Where the 4 mm supply cord enters a window cleaning robot, it must be guarded against sharp bending and kept from sliding in or out, even when someone lifts the robot by it, which pulls with 12 N. The part is held in a 2 mm thick saddle with a round opening of 5.2 mm that closes in two halves; measured outward along the cord from the saddle's middle, it then passes out through an oval slot in the sloping shell, from 5.5 to 27.5 mm and 10.4 mm wide at its middle. At the slot's inner end the shell's underside lies 3.0 mm above the cord's axis; at its outer end the shell's top lies 2.9 mm below it. It will flex in daily use, meet spray and detergent, and is needed 50,000 times a year.

Flexing calls for a soft sleeve, so I mould it in TPE, in halves that part along the axis, with a core pin for the cord. It reaches 28 mm out from the saddle, the whole length of the slot in the brief. At 9 mm across at most, it clears the slot's middle by at least 0.7 mm on each side. It doesn't clear that slot's ends: its radius there is still 4.1 to 4.3 mm, so it would run about 1.2 mm into the shell at both. Slimmed to clear them, it would keep less than 1 mm of wall round the cord there, too little to guard it from the shell's edges. So I ask the shell's designer to lengthen the slot before shell and sleeve are made, to run from 1.3 to 31.7 mm, with the same middle and width. The sleeve then clears it by about 0.2 mm at the tightest, and the bare cord passes 3.1 mm above its outer end. The model below holds only the sleeve, which is drawn to suit the lengthened slot. The 4 mm bore fits the cord closely.

In the saddle the sleeve narrows to a 6 mm neck. The 5.2 mm opening squeezes this by 0.8 mm, and the squeeze grips the cord. The neck is 2.6 mm long, so the 2 mm saddle drops in easily.

Friction alone shouldn't hold the sleeve in place. Inside, a collar 8.4 mm across and 2 mm thick stops a pull. It bears on about 34 mm² round the opening, so 12 N gives only 0.35 MPa. Outside, the sleeve's own shoulder stops a push. How well the squeezed bore holds the cord itself is to be tested.

The model, in CadQuery:

```python
"""Cord relief. Along z, which points into the robot from the sleeve's tip; a collar on each side of the saddle stops push and pull."""

import cadquery as cq

CORD_D = 4
RELIEF_TIP, RELIEF_D, RELIEF_NECK, RELIEF_COLLAR = -123, 9, 6, 8.4
SADDLE_X = -95

saddle, bore, neck, collar = SADDLE_X - RELIEF_TIP, CORD_D / 2, RELIEF_NECK / 2, RELIEF_COLLAR / 2
relief = (
    cq.Workplane("XZ")
    .polyline([
        (bore, 0), (RELIEF_D / 2 - 0.3, 0), (RELIEF_D / 2, 19.5), (collar - 0.3, saddle - 1.3), (neck, saddle - 1.3), (neck, saddle + 1.3),
        (collar, saddle + 1.3), (collar, saddle + 3.3), (bore, saddle + 3.3),
    ])
    .close()
    .revolve(360, (0, 0), (0, 1))
    .faces("<Z")
    .edges(cq.selectors.RadiusNthSelector(-1))
    .fillet(0.8)
)

result = relief
```
